- Outer cover over the electronics in one arm of a camera fork, on a crawler that works under water.
- Datum: swing axis at the joint face; "back" is away from the camera's view. The arm is 72 mm high there and runs from 30 forward to 81 back.
- The arm's cavity, 99 × 53 mm, is centred 27 back. An O-ring in the arm surrounds it.
- M3 screws at 73 and 24 back and 16 forward, each ±32 up and down.
- On the swing axis a hollow pin stands 0.8 mm proud of the joint. Two leads loop round it and rise 6 mm, within Ø34.
- A third lead crosses the cavity from 72 back and 17 up to 60 back and 25 up, and rises 2.7 mm above the joint.
- An M10 × 0.75 pressure valve, 57 back and 15 down.
- The fork rolls about an axis 43.5 mm inboard. Stay within 70 mm of it.
- 0.5 bar either way. 300 a year.

Only the looped leads need more than 3 mm of height, so the cover is not made thick all over. It is a 5 mm plate of 6061, hollowed 3 mm over the cavity, which clears the third lead by 0.3 mm. A Ø42 dome stands 2.5 mm higher on the swing axis, and a smaller pad as high stands near the rear. Inside the dome a Ø34 bore goes 6.3 mm deep, which clears the leads.

The 2 mm skin spans 53 mm. At 0.5 bar it sees about 18 MPa, and the 1.2 mm dome roof less. Milling gives these thin walls and a flat sealing face from one block, with no tool to pay for.

The screw heads sink into notches 2 mm deep along both edges, outside the O-ring. The front end slopes down at 22° to about 1.6 mm, so roots and deposits meet a ramp instead of a 5 mm step. The outermost corners pass about 60 mm from the roll axis. The valve's thread is cut straight into the skin.

The part in CadQuery (millimetres):

```python
"""Right cheek cover. x runs back from the swing axis, y up and z outward from the joint face."""

import math
import cadquery as cq

CLEARANCE = {2: 2.4, 2.5: 2.9, 3: 3.4, 4: 4.5, 5: 5.5, 6: 6.6, 8: 9}
CHEEK_H = 36
CHEEK_REAR = 81
CHEEK_FRONT = -30
CHEEK_COVER_T = 5
CHEEK_SCREWS = [(u, s * 32) for u in (73, 24, -16) for s in (-1, 1)]
CHEEK_ROOM = (99, 53, 6)
CHEEK_ROOM_AT = 27
CHEEK_VALVE = (57, -15)


def level(z):
    return cq.Workplane("XY", origin=(0, 0, z))


def rounded(width, height, corner):
    return cq.Sketch().rect(width, height).vertices().fillet(corner)


def belt(plane, *circles):
    """The outline that a taut band takes round circles (x, y, radius), given anticlockwise."""
    ways = []
    for (x, y, r), (u, v, q) in zip(circles, circles[1:] + circles[:1]):
        ways.append(math.atan2(v - y, u - x) - math.acos((r - q) / math.hypot(u - x, v - y)))
    on = lambda c, a: (c[0] + c[2] * math.cos(a), c[1] + c[2] * math.sin(a))
    sketch = plane.moveTo(*on(circles[0], ways[-1]))
    for k, c in enumerate(circles):
        a, b = ways[k - 1], ways[k]
        if k:
            sketch = sketch.lineTo(*on(c, a))
        sketch = sketch.threePointArc(on(c, a + (b - a) % math.tau / 2), on(c, b))
    return sketch.close()


COVER_RIDGE, COVER_SLOPE, COVER_NOTCH = -21.5, 22, 2
up = 1

t = CHEEK_COVER_T
tilt = math.radians(COVER_SLOPE)
slope = cq.Plane(origin=(COVER_RIDGE, 0, t), xDir=(0, 1, 0), normal=(-math.sin(tilt), 0, math.cos(tilt)))

part = (
    cq.Workplane("XZ")
    .polyline([
        (CHEEK_FRONT, 0),
        (CHEEK_REAR, 0),
        (CHEEK_REAR, t),
        (COVER_RIDGE, t),
        (CHEEK_FRONT, t - (COVER_RIDGE - CHEEK_FRONT) * math.tan(tilt)),
    ])
    .close()
    .extrude(CHEEK_H, both=True)
    .edges("|Z and >X")
    .fillet(5)
)
part = part.cut(cq.Workplane(slope).pushPoints([(-17, 4.4), (17, 4.4)]).slot2D(28, 3.4).extrude(-1))

part = (
    part
    .union(level(t).circle(42 / 2).extrude(2.5))
    .union(belt(level(t), (69, up * 19, 8), (63, up * 15, 9)).extrude(2.5))
    .faces(">Z")
    .edges()
    .chamfer(1)
)

# screw notches, open to the upper and lower edges
part = part.cut(
    level(t)
    .pushPoints([(u, 1.25 * v) for u, v in CHEEK_SCREWS])
    .slot2D(16 + 2 * 3.6, 2 * 3.6, 90)
    .extrude(-COVER_NOTCH)
)
for (back, v), (front, _) in zip(CHEEK_SCREWS, CHEEK_SCREWS[2:]):
    part = part.cut(
        level(t)
        .center((back + front) / 2, v + math.copysign(6, v))
        .placeSketch(rounded(back - front - 10, 12, 3.2))
        .extrude(-COVER_NOTCH)
    )

part = (
    part
    .cut(level(t).pushPoints(CHEEK_SCREWS).circle(CLEARANCE[3] / 2).extrude(-t))
    .cut(level(0).center(CHEEK_ROOM_AT, 0).placeSketch(rounded(*CHEEK_ROOM)).extrude(3))
    .cut(level(0).circle(34 / 2).extrude(t + 1.3))
    .cut(level(t).center(CHEEK_VALVE[0], up * CHEEK_VALVE[1]).circle(10 / 2).extrude(-t))
)

result = part
```
